Two cross beams in the top of a welded aluminium frame stand 150 mm apart, face to face. Both are 20 mm high square tubes. The rear one is pulled forward or back by the rover's levelling linkage, and the front one is bolted to a stiff deck. We need a member between them that passes the pull on.

Load: 2.1 kN along the member, either way, acting 15 mm above the beams' middle line. Two members are fitted, but let one bear it all. The beams are 6063, which keeps only about 65 MPa of its yield strength beside a weld.

Its top may not rise above the beams, and a lid alongside limits its width to 28 mm. Four a year.

This is a short strut with an off-centre load, so both direct stress and bending count. I take 20 × 20 mm square tube in 6063-T6: it matches the beams' height and welds to them all round.

The wall follows from the softened metal at the welds. With 3 mm the section is 204 mm², and 2.1 kN gives 10 MPa. The 15 mm offset adds 31.5 N m over 1.01 cm³, 31 MPa, so 41 in all. A 1.5 mm wall would reach 68 MPa and yield at the weld.

Both ends are sawn square at 150 mm. The beams close them, so a 3 mm vent in the middle of the underside lets hot air out during welding.

The model, in CadQuery:

```python
"""Stay."""

import cadquery as cq

TUBE = 20
STOUT_WALL = 3
MID_BEAM_X = 10
DECK_BEAM_X = 180
VENT = 3  # for welding
STAY_L = DECK_BEAM_X - MID_BEAM_X - TUBE


def tube_section(width, height, wall):
    """A rectangular tube's section across x."""
    return (
        cq.Workplane("YZ")
        .rect(width, height)
        .rect(width - 2 * wall, height - 2 * wall)
    )


vent = (
    cq.Workplane("XY", origin=(0, 0, -TUBE / 2))
    .circle(VENT / 2)
    .extrude(STOUT_WALL)
)

stay = (
    tube_section(TUBE, TUBE, STOUT_WALL)
    .extrude(STAY_L / 2, both=True)
    .cut(vent)
)

result = stay
```
